The battery of a camera quadcopter lies on this deck, which also closes the arm clamps from above.

- Coordinates: x from the centreline, y rearward.
- M3 screws pass down at (±13, -27) and (±18.2, 7) into the arm clamps, at (±11, 33.5) into rear posts, and at (±12.35, -46.5) into the nose guard.
- The guard rises above the deck's underside ahead of y = -50.8.
- The battery is 60 x 30 mm with its middle at y = -3. Nothing may stand up under it.
- Its strap hangs on doubled 1.8 mm elastic cords that pass down at (±14, -15), pulling 15 N each.
- M2 screw heads below, at (±12.75, -39.75) and (±12.75, -14.25), must be reachable from above with a 1.3 mm key.
- A crash puts 200 N rearward on the guard, mostly into this deck.
- Make 500 a year, light.

Two-millimetre T700 carbon, routed, gives a light deck with a free outline. The six holes at the arms and rear posts are countersunk 6.4 mm across, so DIN 7991 heads lie flush. With the battery lengthwise, the two front clamp heads lie under it and the other four within 4 mm of it, where a raised head would catch a battery strapped askew. The price is only 0.5 mm of sheet below each cone. The two guard screws lie ahead of the battery and need only plain 3.2 mm holes.

At the rear clamps the sheet reaches 5 mm from the screw, leaving 1.8 mm outside the countersink. Behind the guard the deck narrows to a 13 mm neck, which opens the way to the front M2 heads. That neck is the weak point in a nose crash and needs testing.

The cord holes are 4.5 mm: they pass two cords side by side and let a key through to the rear M2 heads. Both their edges are chamfered 0.5 mm, because the cords bear there. A teardrop and four slanted windows take out mass.

The model, in CadQuery:

```python
"""Top plate."""

from math import cos, radians, sin, tan
import cadquery as cq

PLATE_T = 2.0
M3 = 3.0
M3_CLEAR = 3.2
FLAT_HEAD_H = 1.7
SINK_D, SINK_HOLE = M3 + 2 * FLAT_HEAD_H, 3.4   # takes the head with its rim, flush under the battery
FRONT_ARM = (13.0, -27.0, -23.0)       # clamp screw x, y and the arm's angle
REAR_ARM = (18.2, 7.0, 42.0)
POST = (11.0, 33.5)
CORD_HOLE, CORD_HOLE_D = (14.0, -15.0), 4.5   # a key reaches the rear stud through it, beside the cords
CORD_CHAMFER = 0.5                     # on both faces, where the cords bear
CAGE_GAP, CAGE_T = 20.0, 4.7           # the nose guard's inner width, and the thickness of each side
LUG = (CAGE_GAP / 2 + CAGE_T / 2, -46.5)
DECK_FRONT, CAGE_EAR_X, NECK_X, DECK_X, TAIL_X = -50.5, 16.3, 6.5, 17.7, 13.7
EAR, POST_EAR = 5.0, 4.7               # laminate round a rear clamp screw, and round a standoff's screw
CHEVRON_X, CHEVRON_PITCH = (2.7, 9.2), 16.0


def on_arm(arm, along, across, radius=0):
    """A corner given in an arm's own directions, in the frame's plan."""
    x, y, angle = arm
    c, s = cos(radians(angle)), sin(radians(angle))
    return (x + along * c - across * s, y + along * s + across * c, radius)


def at_x(arm, x, across, radius):
    """The corner where a line that runs beside an arm's axis reaches x."""
    x0, y0, _ = on_arm(arm, 0, across)
    return (x, y0 + (x - x0) * tan(radians(arm[2])), radius)


def both_sides(half):
    """The corners of a whole outline from those of its left half."""
    return half + [(-x, y, r) for x, y, r in reversed(half) if x]


def pair(*spots):
    return [(side * x, y) for x, y, *_ in spots for side in (1, -1)]


def rounded(corners):
    """A prism of the plate's thickness from corners (x, y, radius)."""
    points = [cq.Vector(x, y) for x, y, _ in corners]
    outline = cq.Workplane("XY")
    for i, (corner, (_, _, radius)) in enumerate(zip(points, corners)):
        back = (points[i - 1] - corner).normalized()
        ahead = (points[(i + 1) % len(points)] - corner).normalized()
        half_angle = back.getAngle(ahead) / 2
        setback = radius / tan(half_angle)
        start, end = corner + back * setback, corner + ahead * setback
        middle = corner + (back + ahead).normalized() * (radius / sin(half_angle) - radius)
        outline = outline.lineTo(start.x, start.y) if i else outline.moveTo(start.x, start.y)
        outline = outline.threePointArc((middle.x, middle.y), (end.x, end.y))
    return outline.close().extrude(PLATE_T)


TOP_OUTLINE = both_sides([
    (0, LUG[1], 10), (10.5, DECK_FRONT, 5), (CAGE_EAR_X, DECK_FRONT, 3.8), (CAGE_EAR_X, -43, 3),                  # ear on the cage
    (NECK_X, -42, 3.5), (NECK_X, -33, 3.5), (18.5, -32, 4.5), (DECK_X, -20, 30),                                  # neck, and front arm's clamp
    at_x(REAR_ARM, DECK_X, -EAR, 3), on_arm(REAR_ARM, EAR, -EAR, 4.8), on_arm(REAR_ARM, EAR, EAR, 4.2),           # rear arm's clamp
    (TAIL_X, 12, 1.3), (TAIL_X, 23, 20), (POST[0] + POST_EAR, 30.5, 10),                                          # tail
    (POST[0] + POST_EAR, POST[1] + POST_EAR, 4.5), (8.5, POST[1] + POST_EAR, 6), (0, 34, 10)])                    # ear on the standoff
TEARDROP = both_sides([(0, -19, 1.2), (4.5, -5.5, 3)])   # its point is blunted for the cutter of the other windows
CHEVRON = [(CHEVRON_X[0], -0.5, 1.5), (CHEVRON_X[1], 6, 2), (CHEVRON_X[1], 13.5, 1.3), (CHEVRON_X[0], 7, 2)]
CHEVRONS = [[(side * x, y + row * CHEVRON_PITCH, r) for x, y, r in CHEVRON] for row in (0, 1) for side in (1, -1)]
ARM_SCREWS = pair(FRONT_ARM, REAR_ARM)

plate = rounded(TOP_OUTLINE)
for window in (TEARDROP, *CHEVRONS):
    plate = plate.cut(rounded(window))

plate = (
    plate.faces(">Z").workplane(origin=(0, 0, PLATE_T))
    .pushPoints(ARM_SCREWS + pair(POST)).cskHole(SINK_HOLE, SINK_D, 90)
    .pushPoints(pair(LUG)).hole(M3_CLEAR)
    .pushPoints(pair(CORD_HOLE)).hole(CORD_HOLE_D)
)
plate = (
    plate.edges("%CIRCLE")
    .filter(lambda e: abs(e.radius() - CORD_HOLE_D / 2) < 1e-4)
    .chamfer(CORD_CHAMFER)
)

result = plate
```
